A small motor lifts a wearer's foot through three pairs of gears, and this is the large gear of the middle pair, five a year. Its partner has 15 teeth of module 0.6 with a profile shift of +0.3, stands 27.9 mm away, and is to be reduced 5.2:1; counted from the spacer that this gear sits against (Z 0, mm), the partner's teeth run from Z 2 to Z 8, a 12 mm hub on the partner's axis ends at Z 2, and a 16 mm washer clamps this gear at Z 8.5. It sits on a 12 mm shaft with a 4 × 4 × 8 square-ended key sunk 2.5 mm into the shaft, runs in grease, and must pass 10.2 Nm in both directions when the foot hits its stop.

The ratio sets 78 teeth, and the fixed centre distance asks for a shift of -0.3 to match the partner. At 10.2 Nm the teeth carry 10.2 / 0.0234 = 436 N, so I use case-hardened 16MnCr5. The gear is turned from a slice of bar, keyed, hobbed and hardened, and the bore is ground last.

The toothed disc is 5 mm wide, from Z 2.5 to Z 7.5. That keeps it inside the partner's width and 0.5 mm clear of the neighbouring hub. My own hub is 20 mm across and fills the full 8.5 mm between spacer and washer, which gives the longest seat.

The key alone would see 1,700 N on 1.5 × 8 mm, or 142 MPa, and it would work loose as the torque reverses. So the bore is 12.03 mm, with room for retaining compound. Over about 255 mm² the bond needs only 7 MPa, and the key stands behind it. Radii of 0.6 mm ease the corners between hub and disc.

The model, in build123d:

```python
"""Second wheel. Z counts from the drive's own datum: the spacer's face, Z 0 in the brief, lies at Z 41.5 here."""

import math
from build123d import *

SEAT_PLAY = 0.03
SECOND = (0.6, 15, 78, 0.3)
BACKLASH, THROAT = 0.04, 0.6  # off each gear's tooth; radius between hub and web
NECK_BEARING = (12, 24, 6)
PINION_KEY = (4, 8, 45.7)
KEY_DEPTH = {5: (3, 2.3), 4: (2.5, 1.8), 2: (1.2, 1)}  # DIN 6885: into the shaft, into the hub
FIRST_FACE, SECOND_FACE = (37, 41), (44, 49)


def polar(r, angle, at=(0, 0)):
    return at[0] + r * math.cos(math.radians(angle)), at[1] + r * math.sin(math.radians(angle))


def raised(sketch, z0, z1, mode=Mode.ADD):
    extrude(sketch.moved(Pos(0, 0, z0)), z1 - z0, dir=(0, 0, 1), mode=mode)


def pad(w, h, r=0, at=(0, 0)):
    with BuildSketch() as s:
        with Locations(at):
            RectangleRounded(w, h, r) if r else Rectangle(w, h)
    return s.sketch


def section(points):
    """A half section (radius, z), for revolving about Z."""
    with BuildSketch(Plane.XZ) as s:
        Polygon(*points, align=None)
    return s.sketch


def turned(points):
    with BuildPart() as p:
        revolve(section(points), Axis.Z)
    return p.part


def cut_at(places, tool):
    with Locations(*places):
        add(tool, mode=Mode.SUBTRACT)


def bored(places, d, z0, z1, lead=0):
    """Round holes from z0 down or up to z1, with a lead-in at z0."""
    way = math.copysign(lead, z1 - z0)
    mouth = [(d / 2 + lead, z0), (d / 2, z0 + way)] if lead else [(d / 2, z0)]
    cut_at(places, turned([(0, z0), *mouth, (d / 2, z1), (0, z1)]))


def outside(steps, edge=0.3):
    """The outline (radius, z) of a stepped shaft, given as z, diameter, z, diameter ... z, with its corners chamfered."""
    zs, rs, points = steps[::2], [0, *(d / 2 for d in steps[1::2]), 0], []
    for k, r in enumerate(rs[1:-1]):
        points += [(r - edge, zs[k]), (r, zs[k] + edge)] if r > rs[k] + edge else [(r, zs[k])]
        points += [(r, zs[k + 1] - edge), (r - edge, zs[k + 1])] if r > rs[k + 2] + edge else [(r, zs[k + 1])]
    return points


def shaft(steps, bore=0, edge=0.3):
    z0, z1, r = steps[0], steps[-1], bore / 2
    inner = [(r + edge, z1), (r, z1 - edge), (r, z0 + edge), (r + edge, z0)] if bore else [(0, z1), (0, z0)]
    return section(outside(steps, edge) + inner)


def teeth(module, count, shift):
    """An involute gear of 20 degrees, with a tooth on X."""
    pitch, angle = module * count / 2, math.radians(20)
    base, tip, root = pitch * math.cos(angle), pitch + module * (1 + shift), pitch - module * (1.25 - shift)
    involute = lambda r: math.tan(math.acos(min(base / r, 1))) - math.acos(min(base / r, 1))
    half = lambda r: math.degrees((math.pi / 2 + 2 * shift * math.tan(angle) - BACKLASH / module) / count + involute(pitch) - involute(r))
    low, step, edges = max(base, root), 360 / count, []
    flank = (low, (low + tip) / 2, tip)
    for k in range(count):
        at = lambda r, side, k=k: polar(r, k * step + side * half(r))
        for side in (-1, 1):
            edges.append(Edge.make_three_point_arc(*(at(r, side) for r in flank)))
            if root < low:
                edges.append(Edge.make_line(at(root, side), at(low, side)))
        edges.append(Edge.make_three_point_arc(at(tip, -1), at(tip, 0), at(tip, 1)))
        edges.append(Edge.make_three_point_arc(at(root, 1), polar(root, (k + 0.5) * step), at(root, -1, k + 1)))
    return Sketch([Face(Wire(edges))])


def wheel_teeth(stage):
    return teeth(stage[0], stage[2], -stage[3])


def keyway(key, d):
    reach = d / 2 + KEY_DEPTH[key[0]][1]
    return pad(reach, key[0], at=(reach / 2, 0))


SECOND_BOSS, SECOND_BORE = (FIRST_FACE[1] + 0.5, 20, SECOND_FACE[1] + 1), NECK_BEARING[0] + SEAT_PLAY  # room for the retaining compound


def throats(part, d, face):
    """Where a hub of diameter d meets the sides of its gear."""
    return [e for e in part.edges().filter_by(GeomType.CIRCLE) if e.is_closed and abs(e.radius - d / 2) < 0.01 and min(abs(e.arc_center.Z - z) for z in face) < 0.01]


with BuildPart() as p:
    revolve(shaft(SECOND_BOSS), Axis.Z)
    raised(wheel_teeth(SECOND), *SECOND_FACE)
    fillet(throats(p, SECOND_BOSS[1], SECOND_FACE), THROAT)
    bored([(0, 0)], SECOND_BORE, SECOND_BOSS[0], SECOND_BOSS[-1], 0.3)
    raised(keyway(PINION_KEY, NECK_BEARING[0]), SECOND_BOSS[0], SECOND_BOSS[-1], Mode.SUBTRACT)

result = p.part
```
